Please close the rear of a driverless carrier's welded cabin, 1,648 wide. Points are y/z from the vehicle's middle and the ground, on plate mid-planes: floor joint 960/845, roof joint 760/1580. Between them the wall leans 18.6° from 1111/845. Four frames are welded round it at x ±92.5 and ±647.5.

On the slope, as x/s with s = 200 at its foot: cable entry 135×139 at 0/300, four M6 at 154×128; electronics tray, 40 kg, at 0/640, 4×2 M8 at 420×480; its cover at 0/630, four M6 at 1440×480; M20 glands at ±760/860 and 770/690; switch, M6 at 778/384 and 778/476; earth, M6 at -330/355.

On the level foot: seat deck, seven M10 170 apart at y 982, pulling 22 kN forward; mud scrapers, M8 at x ±295 and ±445, y 1022.

Mud and rain outside. 120 a year.

The wall has to seal, carry the tray and pass the seat deck's pull into the hull. I make it from one 5052-H32 plate, which welds well, laser-cut and folded twice. The two folds put both welded joints on level flanges, away from the corners, and leave the slope without a seam.

The thickness is 8. The deck's 22 kN over seven M10 is 3.1 kN each, and on 10 x 8 mm that is 39 MPa. The same 8 mm gives the M6, M8 and M20 x 1.5 threads enough depth, so nothing needs a nut on the muddy side. The tapped holes go right through, so screws and studs go in with thread-locker, which also seals them. The folds have an inside radius of 12, one and a half times the thickness.

The cable entry's window has 8 mm corners. I drill and tap the screw holes after bending, because the flanges' holes must line up with the deck and the scrapers, and a fold shifts anything cut in the flat.

CAD program (CadQuery, mm):

```python
"""Rear wall, in the coordinates of the cabin's tub: X runs rearward from the vehicle's middle, Y up from the ground, and Z across; they are the brief's y, z and x."""

import math
import cadquery as cq

TRACK_X = 370
HULL_LOW = (995, 595)
HULL_TOP = (548, 1920)
LEAN = math.degrees(math.atan2(HULL_LOW[0] - HULL_TOP[0], HULL_TOP[1] - HULL_LOW[1]))
TUB_X, TUB_T, TUB_BEND, TUB_R = 824, 8, 12, 190
SHELF_Z = 845
CEILING_Z = 1580
SHELF_JOINT, CEILING_JOINT = 960, 760
SCRAPER_SCREWS = (1022, 75)
RIM_SLOT_S = 690
RIM_GLAND_AT = (760, 860)
BENCH_SCREWS = (-283, 982, 390)
DECK_SCREWS = (170, 7)
TRAY_S = 640
MOUNT_GRID = (420, 480, 4, 2)
CASING_S = (340, 920)
CASING_SCREWS = (1440, 480)
TRANSIT_S = 300
TRANSIT = (174, 148)
TRANSIT_SCREWS = (154, 128)
SWITCH_AT, EARTH_X, EARTH_Y = (778, 430), -330, (-240, -285)
GLAND_X = 730
SWITCH_BOX = (72, 72, 55)


def polar(centre, r, angle):
    return centre[0] + r * math.cos(math.radians(angle)), centre[1] + r * math.sin(math.radians(angle))


def on_side(s, r):
    """The point s up the hull's sloping end from its lower corner centre, and r out."""
    return polar(polar(HULL_LOW, s, 90 + LEAN), r, LEAN)


def side_at(z, r):
    """The point of the sloping end, r out, that lies at height z."""
    return on_side((z - on_side(0, r)[1]) / math.cos(math.radians(LEAN)), r)


SHELF_TOP = SHELF_Z + TUB_T / 2


def shelf(x):
    """A workplane on the shelf's top, x rearward: its X runs across the vehicle."""
    return cq.Workplane(cq.Plane((x, SHELF_TOP, 0), (0, 0, 1), (0, 1, 0)))


def wall(s):
    """A workplane on the rear wall's inner face, in the tub's coordinates: X across the vehicle, Y up the wall, Z into the cabin."""
    return cq.Workplane(cq.Plane((*on_side(s, TUB_R - TUB_T / 2), 0), (0, 0, 1), (*polar((0, 0), -1, LEAN), 0)))


# The folded sheet
half = TUB_T / 2
inner = [side_at(SHELF_Z + half, TUB_R - half), side_at(CEILING_Z - half, TUB_R - half)]
outer = [side_at(SHELF_Z - half, TUB_R + half), side_at(CEILING_Z + half, TUB_R + half)]

plate = (
    cq.Workplane("XY")
    .polyline([
        (SHELF_JOINT, SHELF_Z - half), *outer, (CEILING_JOINT, CEILING_Z + half),
        (CEILING_JOINT, CEILING_Z - half), *reversed(inner), (SHELF_JOINT, SHELF_Z + half),
    ])
    .close()
    .extrude(TUB_X, both=True)
)
for corners, radius in ((inner, TUB_BEND), (outer, TUB_BEND + TUB_T)):
    for x, y in corners:
        plate = plate.edges(cq.selectors.NearestToPointSelector((x, y, 0))).fillet(radius)

# Small screws: casing, cable transit, earth point and switch box
plate = (
    plate
    .copyWorkplane(wall(sum(CASING_S) / 2)).rarray(*CASING_SCREWS, 2, 2).hole(6, TUB_T)
    .copyWorkplane(wall(TRANSIT_S)).rarray(*TRANSIT_SCREWS, 2, 2).hole(6, TUB_T)
    .copyWorkplane(wall(TRAY_S)).pushPoints([(EARTH_X, EARTH_Y[1])]).hole(6, TUB_T)
    .copyWorkplane(wall(SWITCH_AT[1]))
    .pushPoints([(SWITCH_AT[0], side * (SWITCH_BOX[0] + 20) / 2) for side in (1, -1)])
    .hole(6, TUB_T)
)

# Scraper, tray and bench screws
plate = (
    plate
    .copyWorkplane(shelf(SCRAPER_SCREWS[0]))
    .pushPoints([(side * TRACK_X + x, 0) for side in (1, -1) for x in (-SCRAPER_SCREWS[1], SCRAPER_SCREWS[1])])
    .hole(8, TUB_T)
    .copyWorkplane(wall(TRAY_S)).rarray(*MOUNT_GRID).hole(8, TUB_T)
    .copyWorkplane(shelf(BENCH_SCREWS[1])).rarray(DECK_SCREWS[0], 1, DECK_SCREWS[1], 1).hole(10, TUB_T)
)

# Cable glands
plate = (
    plate
    .copyWorkplane(wall(RIM_SLOT_S)).pushPoints([(GLAND_X + 40, 0)]).hole(20, TUB_T)
    .copyWorkplane(wall(RIM_GLAND_AT[1])).rarray(2 * RIM_GLAND_AT[0], 1, 2, 1).hole(20, TUB_T)
)

# Window of the cable transit
window = cq.Sketch().rect(TRANSIT[0] - 39, TRANSIT[1] - 9).vertices().fillet(8)
result = plate.copyWorkplane(wall(TRANSIT_S)).placeSketch(window).cutBlind(-TUB_T)
```
